Four posts join the floor of an indoor delivery robot to the deck above it. We need 3,200 a year.

Heights are from the floor plate's upper face:
- Below: a floor plate 4 mm thick with a 12.2 mm hole. An M8 screw with a thick washer comes from underneath.
- Above: at 148 mm lies the underside of a 3 mm plate. On it stand a 21 mm spacer and a 4 mm deck plate, all with 12.2 mm holes. An M8 screw with a thick washer clamps this stack from above.
- The post must line up floor, plate and deck without a jig.
- Load: 100 N sideways at the deck, from braking with a full load.
- The screws must clamp the plates, whatever the thickness tolerance.
- Dry interior, with occasional damp.

The post has to set a distance, centre three plates and take two M8 screws. All of that is round, so it is turned from 6061-T6 bar.

The body is 20 mm in diameter and 148 mm long between shoulders. A 12 mm spigot at each end enters the 12.2 mm holes. The lower one is 3.5 mm long for a 4 mm plate, the upper one 27.5 mm for a 28 mm stack. Being 0.5 mm short, neither can hold the washer off the plates.

The M8 threads start at the shoulders and run 20 mm into the full body. Through the spigots the hole is 9 mm, because their thin wall is there to centre, not to carry thread.

With 100 N at the deck, 176 mm up, the drilled body sees 100 × 176 / 765 = 23 MPa. That is far below the alloy's yield. The spigot ends have 0.5 mm chamfers, so the deck drops on easily.

The part in OpenSCAD (millimetres):

```openscad
// Frame post.

$fn = 96;
eps = 0.01;

// M8 thread
PITCH = 1.25;
CORE = 6.8;
CLEAR = 9;

LEAD_IN = 0.5;
SKIRT_Z = 78;
LEDGE_Z = 230;
FLOOR_T = 4;
FLOOR_TOP = SKIRT_Z + FLOOR_T;
POST_D = 20;
SPIGOT_D = 12;
SPIGOT_SHORT = 0.5;
DECK_PLATE_Z = 254;
DECK_PLATE_T = 4;
DECK_PLATE_TOP = DECK_PLATE_Z + DECK_PLATE_T;

POST_LENGTH = LEDGE_Z - FLOOR_TOP;
POST_THREAD = [8, 20];  // size and depth
below = FLOOR_T - SPIGOT_SHORT;
above = DECK_PLATE_TOP - LEDGE_Z - SPIGOT_SHORT;

// Tapped to depth, and drilled three pitches deeper.
module blind_thread(size, depth) {
    translate([0, 0, -depth])
        cylinder(d = size, h = depth + eps);
    translate([0, 0, -depth - 3 * PITCH])
        cylinder(d = CORE, h = depth + 3 * PITCH + eps);
}

// Thread below the shoulder, clearance through the spigot above it.
module spigot_bore(spigot) {
    blind_thread(POST_THREAD[0], POST_THREAD[1]);
    cylinder(d = CLEAR, h = spigot + eps);
}

// A rod with a lead-in chamfer at both ends.
module chamfered_rod(d, h, c) {
    rotate_extrude()
        polygon([
            [0, 0], [d / 2 - c, 0], [d / 2, c],
            [d / 2, h - c], [d / 2 - c, h], [0, h]
        ]);
}

module post() {
    difference() {
        union() {
            translate([0, 0, -below])
                chamfered_rod(SPIGOT_D, below + POST_LENGTH + above, LEAD_IN);
            cylinder(d = POST_D, h = POST_LENGTH);
        }
        rotate([180, 0, 0])
            spigot_bore(below);
        translate([0, 0, POST_LENGTH])
            spigot_bore(above);
    }
}

post();
```
